This is the rear wall of a 55 kg drive that hangs in a cabinet; it also closes the air duct. Datum: x from the middle, z up from the case's lower edge, depth from the mounting plate.

- Mounting plate: two collars at x ±200, z 536 (neck 16, head 26 mm), and M10 bolts at x ±200, z −14, tightened from the front. The drive is offered up 22 mm high, then lowered.
- Sides: inner faces 458 apart, holes 4.1 at depth 12, z 75, 230, 385, 535.
- Top: underside at z 616.5; its rear fold has holes 5.5 at x ±74, z 606, and its side folds reach down to z 596.
- Two 3 mm brackets inside share the load: holes 6.6 at x ±55 and ±165, z 17 and 532.

The back must lie flat on the plate. Air to 50 °C, shaking at 10 to 55 Hz. 2,000 a year.

Two of the four fixings are hidden behind the case, so the panel must find them by itself. It is laser-cut and bent from 1.5 mm galvanised sheet, which needs no paint inside a cabinet.

Each collar gets a 36 mm eye, 5 mm clear all round its head, and above that a 16.5 mm slot that drops on to the neck. The sheet runs on 38 mm below the case, which keeps the lower bolts in view. Its 12 mm slots are open below, with mouths rounded 8 mm. While the drive is held high, the bolts already stand in these mouths and guide the eyes over the heads.

Each neck carries 55 × 9.81 / 2 = 270 N. Over panel and bracket together that is 270 / (16 × 4.5) = 3.75 N/mm².

Side flanges 22 mm deep take the rivets and stop 1 mm below the top's folds. Flush press-in studs hold brackets and top, so the back stays flat.

The part in FreeCAD (millimetres):

```python
"""Back panel, lying on its rear face: X from the middle, Y up from the case's lower edge (the brief's z), Z the depth from the mounting plate.

Only BACK_RIVETS counts its depth from the drive's front, 300 off the plate.
"""

import math

import FreeCAD as App
import Part
from FreeCAD import Vector


def grid(xs, ys):
    return [(x, y) for y in ys for x in xs]


def pair(half):
    return (-half, half)


def row(count, pitch, middle=0):
    return [middle + (k - (count - 1) / 2) * pitch for k in range(count)]


RIVET_HOLE = 4.1
WIDTH = 465
DEPTH = 300
SHEET = 1.5
CASE_X, CASE_TOP = 230.5, 618  # half the width over the sides, and the upper face of the top
INNER_X = CASE_X - SHEET
INNER_TOP = CASE_TOP - SHEET
LAP = 22
LAP_Z = (28, 595)
UPRIGHT_RIVET_Z = (75, 230, 385, 535)
BACK_RIVETS = grid([288], UPRIGHT_RIVET_Z)
WALL_X, WALL_LOW_Z, WALL_HIGH_Z = 200, -14, 536
WALL_FOOT_Z, WALL_FOOT_R, WALL_SLOT = -38, 8, 12
HANGER_NECK = 16
HANGER_EYE, HANGER_SLOT, HANGER_DROP = 36, 16.5, 22
HANGERS = grid(pair(WALL_X), [WALL_HIGH_Z])
LOWER_STUDS, UPPER_STUDS = grid(row(4, 110), [17]), grid(row(4, 110), [532])
FAN_X = row(3, 148)
LANE_X = pair(FAN_X[2] / 2)  # midway between the three fans that sit under the top
BACK_STUDS = grid(LANE_X, [606])


def holes(points, d):
    """Cutters for round holes through the sheet."""
    return [Part.makeCylinder(d / 2, SHEET, Vector(x, y, 0)) for x, y in points]


def upright_slots(xs, low, high, wide):
    """Cutters for slots, square at low and round about a centre at high."""
    r = wide / 2
    slots = []
    for x in xs:
        end = Part.Arc(Vector(x + r, high, 0), Vector(x, high + r, 0), Vector(x - r, high, 0)).toShape()
        sides = Part.makePolygon([
            Vector(x - r, high, 0),
            Vector(x - r, low, 0),
            Vector(x + r, low, 0),
            Vector(x + r, high, 0),
        ])
        outline = Part.Wire([end] + sides.Edges)
        slots.append(Part.Face(outline).extrude(Vector(0, 0, SHEET)))
    return slots


def flange(at, limits, height, t):
    """A flange on the +X side of a plate lying on Z = 0, its outside at `at`, with a bend of inside radius t."""
    start, end = limits
    x, z = at - 2 * t, 2 * t  # centre of the bend
    c = math.sqrt(0.5)

    def point(px, pz):
        return Vector(px, start, pz)

    outer = Part.Arc(point(x, 0), point(x + 2 * t * c, z - 2 * t * c), point(at, z)).toShape()
    inner = Part.Arc(point(at - t, z), point(x + t * c, z - t * c), point(x, t)).toShape()
    upright = Part.makePolygon([point(at, z), point(at, height), point(at - t, height), point(at - t, z)])
    root = Part.makeLine(point(x, t), point(x, 0))
    section = Part.Face(Part.Wire([outer] + upright.Edges + [inner, root]))
    return section.extrude(Vector(0, end - start, 0))


half = INNER_X - 2 * SHEET
back = Part.makeBox(2 * half, INNER_TOP - WALL_FOOT_Z, SHEET, Vector(-half, WALL_FOOT_Z, 0))

# open slots, whose rounded mouths find the lower bolts and so line the eyes up with the collars
for slot in upright_slots(pair(WALL_X), WALL_FOOT_Z, WALL_LOW_Z, WALL_SLOT):
    back = back.cut(slot)
foot_corners = [
    e for e in back.Edges
    if abs(e.CenterOfMass.y - WALL_FOOT_Z) < 0.01 and abs(e.CenterOfMass.z - SHEET / 2) < 0.01
]
back = back.makeFillet(WALL_FOOT_R, foot_corners)

# the eyes that pass over the collars, and the slots that rest on their necks
cutters = holes([(x, y - HANGER_DROP) for x, y in HANGERS], HANGER_EYE)
cutters += upright_slots(
    pair(WALL_X), WALL_HIGH_Z - HANGER_DROP, WALL_HIGH_Z - (HANGER_SLOT - HANGER_NECK) / 2, HANGER_SLOT
)
cutters += holes(LOWER_STUDS + UPPER_STUDS, 6)
cutters += holes(BACK_STUDS, 4)
for cutter in cutters:
    back = back.cut(cutter)

# the two flanges by which the panel is riveted between the sides
right = flange(INNER_X, (0, LAP_Z[1]), LAP, SHEET)
left = right.mirror(Vector(0, 0, 0), Vector(1, 0, 0))
back = back.fuse(right).fuse(left).removeSplitter()
for y, z in BACK_RIVETS:
    back = back.cut(Part.makeCylinder(RIVET_HOLE / 2, WIDTH, Vector(-WIDTH / 2, z, DEPTH - y), Vector(1, 0, 0)))

result = back
Part.show(result)
```
